The long sides of a drone's battery bay need closing, and one of them carries the main power socket. One part should serve both sides, at 400 a year.

Measure from the wall's centre, x along the bay, z up. The floor and roof are 2 mm plates with their inner faces at z ±34. Each has three slots, 20.2 × 1.7 mm, centred at x −50, 0 and 50. Corner posts begin at x ±82. The roof goes on last and is screwed to the posts.

The socket mounts outside, centred at x −58, z −4, with M3 screws 11 mm above and below. Two 5 mm leads leave its back, one 3 mm above its centre and one 3 mm below. The crew pulls the plug along x by hand, with perhaps 50 N, several times a day. Keep it light.

The plates already trap the wall from above and below, so it needs no screws of its own. Three tabs on each long edge, 20 mm wide and 2 mm high, drop into the slots and end flush with the plates' outer faces, or at most 0.2 mm short. The plug's 50 N acts along the wall, and the tabs pass it to both plates.

That makes a flat laser-cut part in 1.5 mm 6061, deburred and anodised. It is 163.6 mm long, which leaves 0.2 mm to each post, so a slightly long wall never holds the posts apart. Its height has play too: it is 67.8 mm between the tabs' shoulders, in a gap of 68 mm between the plates. At the full 68 mm, a wall cut 0.1 mm too high would hold the roof off the posts.

Behind the socket is an upright slot, 14 × 8 mm. The two leads together are 11 mm high and 5 mm wide, so they pass with room to spare. But bare leads would lie only 1.5 mm from the slot's metal edge, and where they turn inside the bay, vibration could chafe them through and short the battery. So each lead gets a heat-shrink sleeve 0.5 mm thick over its first 20 mm, shrunk on before the socket is fitted, to take any rubbing in place of the insulation. Sleeved, the two are 12 mm high and 6 mm wide and still pass, with 1 mm to spare all round. Two 3.4 mm holes take the socket's screws. The second wall has the same openings and leaves them unused, which is cheaper than keeping two versions.

The part in CadQuery (millimetres):

```python
"""Bay wall, drawn flat: x along the bay, y up (the brief's z), z = 0 its inner face. BAY_Z and PLUG_Z are heights above the ground."""

import cadquery as cq

CLEAR3 = 3.4
PLATE_T = 2
WALL_T = 1.5
BAY_X = 102
BAY_Z = 248
BAY_H = 68
POST_SIZE = (20, 10)
BAY_TABS = (-50, 0, 50)
BAY_TAB_W = 20
PLUG_X = -58
PLUG_Z = 278
PLUG_SCREWS = 22
BAY_WALL_L = 2 * (BAY_X - POST_SIZE[0]) - 0.4
BAY_WALL_H = BAY_H - 0.2  # between the tabs' shoulders; the play lets the roof down onto the posts

wall = (
    cq.Workplane("XY")
    .rect(BAY_WALL_L, BAY_WALL_H)
    .extrude(WALL_T)
    .pushPoints([(x, 0) for x in BAY_TABS])
    .rect(BAY_TAB_W, BAY_WALL_H + 2 * PLATE_T)
    .extrude(WALL_T)
)

# behind the socket; both leads pass in their sleeves, 12 x 6 together
plug = (
    cq.Workplane("XY")
    .center(PLUG_X, PLUG_Z - BAY_Z - BAY_H / 2)
    .slot2D(14, 8, 90)
    .rarray(1, PLUG_SCREWS, 1, 2)
    .circle(CLEAR3 / 2)
    .extrude(WALL_T)
)

result = wall.cut(plug)
```
